At the end of a drone's tail boom, one fitting closes the boom and carries the pivot of an all-moving tailplane. Heights are from the boom's underside at its end face; distances run aft from that face.

- The boom's end is 36 wide and 37 high, with a 7 mm foam wall. It widens forward: 18 mm in from the face, each side is 1.4 further out, the underside 3 lower and the top 0.6 higher.
- A 10 mm carbon tube comes out of the boom, its axis 10.5 high at the face and rising at 10 degrees. It ends 27 mm aft and must be held.
- The pivot lies 60 mm aft and 18 high: a 5 × 40 mm pin in two bushes, 7 mm outside and 5 long, with 1 mm flanges.
- The tailplane's hub on the pin is 23.4 wide and 12 in diameter. The tailplane's cut-out is 41 wide. The hub's horn, with the pushrod's ball link on it, swings to 12.4 ahead of the pivot.
- A pushrod up to 5 mm thick passes 9 mm right of the middle, its axis 25 to 32 high.
- Worst load: 30 N at one tailplane tip, 408 mm from the middle.
- Wet, salty; 400 a year.

A slanted tube socket, a fork and a rod passage in one small piece suit sintered nylon, which needs no tool and doesn't rust.

The fork is 36 mm wide with a 24 mm gap, so the hub has 0.3 mm a side. Each eye is 6 mm wide and 16 mm across. The tip load makes 30 × 0.408 = 12.2 N m; across eyes 30 mm apart that is 408 N each. At the fork's root, 14 mm from the pivot, a 6 × 16 mm arm sees about 22 MPa. The pushrod's slot therefore runs between the eyes and leaves both whole.

An 18 mm spigot fits inside the boom with 0.2 mm for glue at the end face. The spigot is straight and the boom widens forward, so at the spigot's front the gap is 1.6 mm at the sides, 0.8 mm above and 3.2 mm below. It must be bedded in thickened epoxy, which fills that; a thin glue would hold it only at the face. The tube's socket is 10.2 mm wide and ends in a shoulder, which sets the depth. An 8 mm bore runs on behind it, so loose powder can leave.

CAD program (FreeCAD, mm):

```python
"""Tail block. Closes the boom, takes the end of the carbon keel tube and carries the tailplane's pivot. The pushrod runs between the two eyes, which are whole.

Drawn in the aircraft's coordinates: x runs aft, y to the right and z up. The boom's end face lies at x = 1240, and its underside there at z = 253.
"""

import math
import FreeCAD as App
import Part
from FreeCAD import Vector

HULL_END = (1240, 18, 253, 290, 8, 12)
BOOM_END = 1240
BOOM_WALL = 7
KEEL_START = Vector(690, 0, 166.5)
KEEL_RISE = 10
KEEL_L = 586
KEEL_TUBE_D = 10
TAIL_X = 1300
TAIL_Z = 271
CRADLE_HALF = 11.7
ROD_SLOT_Z = 274.5
FORK_HALF = 18
FORK_DEPTH = 14
EYE_D = 16
TAIL_BUSH = (5, 7, 5, 11, 1)
TAIL_SERVO = (1102, -5, 262)
ARM_Z = (8.5, 11.5)
LINK_T = 5


def about(middle, size):
    return middle - size / 2, middle + size / 2


def both(half):
    return -half, half


def block(x, y, z, r=0):
    """A block between these limits, with its upright edges rounded."""
    box = Part.makeBox(x[1] - x[0], y[1] - y[0], z[1] - z[0], Vector(x[0], y[0], z[0]))
    if not r:
        return box
    upright = [e for e in box.Edges if abs(e.tangentAt(e.FirstParameter).z) > 0.9]
    return box.makeFillet(r, upright)


def rod(a, b, d):
    way = b - a
    return Part.makeCylinder(d / 2, way.Length, a, way)


def hull_section(x, half, bottom, top, r_top, r_bottom, wall=0):
    """Flat sides, top and bottom with blended corners."""
    half, bottom, top = half - wall, bottom + wall, top - wall
    r_top, r_bottom = max(r_top - wall, 2), max(r_bottom - wall, 2)
    edges, ends = [], []
    for side, z, r, way in ((-1, bottom, r_bottom, 1), (1, bottom, r_bottom, 1), (1, top, r_top, -1), (-1, top, r_top, -1)):
        pull = 0.45 * r
        poles = [Vector(x, side * half, z + way * r), Vector(x, side * half, z + way * pull),
                 Vector(x, side * (half - pull), z), Vector(x, side * (half - r), z)]
        if side == way:
            poles.reverse()
        curve = Part.BezierCurve()
        curve.setPoles(poles)
        edges.append(curve.toShape())
        ends.append((poles[0], poles[-1]))
    return Part.Wire([e for k in range(4) for e in (edges[k], Part.makeLine(ends[k][1], ends[(k + 1) % 4][0]))])


KEEL_WAY = Vector(math.cos(math.radians(KEEL_RISE)), 0, math.sin(math.radians(KEEL_RISE)))


def keel_bed(d=KEEL_TUBE_D + 0.2, length=KEEL_L):
    return rod(KEEL_START, KEEL_START + KEEL_WAY * length, d)


ROD_Y = TAIL_SERVO[1] + ARM_Z[1] + LINK_T / 2

crotch = TAIL_X - FORK_DEPTH
gap, relief = CRADLE_HALF + 0.3, (ROD_Y - 3.5, ROD_Y + 3)

tail = Part.makeLoft([hull_section(*HULL_END), hull_section(crotch - 2, FORK_HALF, *about(TAIL_Z, EYE_D), 2, 2)], True, True)
spigot = Part.Face(hull_section(*HULL_END, BOOM_WALL + 0.2)).extrude(Vector(-18, 0, 0))
tail = tail.fuse([
    block((crotch - 2, TAIL_X), both(FORK_HALF), about(TAIL_Z, EYE_D)),
    rod(Vector(TAIL_X, -FORK_HALF, TAIL_Z), Vector(TAIL_X, FORK_HALF, TAIL_Z), EYE_D),
    spigot,
]).removeSplitter()

tail = tail.cut(block((crotch, TAIL_X + EYE_D), both(gap), about(TAIL_Z, 40), r=2))
# pushrod
tail = tail.cut([
    block((BOOM_END - 20, crotch + 3), relief, (ROD_SLOT_Z, TAIL_Z + 15.5)),
    block((BOOM_END + 3, crotch + 3), relief, (ROD_SLOT_Z, TAIL_Z + 20)),
])
# the tube stops on a shoulder, and the powder runs out behind it
tail = tail.cut([keel_bed(), keel_bed(KEEL_TUBE_D - 2, KEEL_L + 25)])
tail = tail.cut(rod(Vector(TAIL_X, -20, TAIL_Z), Vector(TAIL_X, 20, TAIL_Z), TAIL_BUSH[1] + 0.1))

result = tail.removeSplitter()
Part.show(result)
```
